When its superconductors warm up, a floating bridge settles onto its rails. Give it feet to settle on: two under each end plate, four a year.

In flight the end plate's underside is 72 mm above the rail's stainless cover, whose flat top is 166 mm wide. The bridge may sink 6 mm before the feet touch. With the load to one side, a foot carries about 600 N. It may slide along the cover a little as it lands, and must not scratch it. There are strong magnets just below.

Lengthwise on the plate, a cryostat ends 312 mm from the plate's middle and the plate ends at 330 mm. M6 screws come down through the plate at 320 mm, 35 mm either side of the rail's centre line, and project 15 mm.

72 mm less the 6 mm of sinking makes the foot 66 mm tall. Between the cryostat and the plate's edge there are 18 mm. A 14 mm thick foot centred on the screws runs from 313 to 327 mm and clears both.

It is 100 mm wide, which leaves 15 mm outside each screw and stays on the flat of the cover. The pressure is 600/(100 × 14) = 0.43 MPa, little for acetal, which also slides without scratching and ignores the magnets.

Two M6 threads, 17 mm deep, take the 15 mm of screw directly in the plastic. Landing presses the foot against the plate, so they carry only its weight and the friction as it slides. It is sawn from flat bar and drilled in a jig.

The model, in FreeCAD:

```python
"""Bridge skid, drawn from the middle of its top, which lies against the end plate 320 mm from the plate's middle; x runs across the rail."""

import FreeCAD as App
import Part
from FreeCAD import Vector

LARGE_H = 60
X_GAP = 12
X_SINK = 6
BRIDGE_SKID = (100, 14, LARGE_H + X_GAP - X_SINK)
SKID_SCREW = 35
METRIC = {3: (0.5, 3.4, 6.5), 4: (0.7, 4.5, 8), 5: (0.8, 5.5, 10), 6: (1, 6.6, 11), 8: (1.25, 9, 14), 10: (1.5, 11, 18), 12: (1.75, 13.5, 20), 16: (2, 17.5, 26)}
SIDES = (-1, 1)


def outline(points):
    """A half section of radii and heights, to revolve about z."""
    points = [Vector(r, 0, z) for r, z in points]
    return Part.Face(Part.makePolygon(points + points[:1]))


def tap(shape, points, m, depth, blind):
    """Tapped holes, drawn at the major diameter; blind: how deep the tap drill cuts at its full diameter; its point goes deeper."""
    pitch = METRIC[m][0]
    core = round(m - pitch + 0.01, 1)
    wall = [(m / 2, 0), (m / 2, depth), (core / 2, depth), (core / 2, blind), (0, blind + 0.3 * core)]
    cutter = outline([(0, 0), *[(r, -z) for r, z in wall]]).revolve(Vector(0, 0, 0), Vector(0, 0, 1), 360)
    return shape.cut([cutter.translated(p) for p in points])


length, width, height = BRIDGE_SKID
skid = Part.makeBox(length, width, height, Vector(-length / 2, -width / 2, -height))
skid = tap(skid, [Vector(s * SKID_SCREW, 0, 0) for s in SIDES], 6, 17, blind=21)

result = skid
Part.show(result)
```
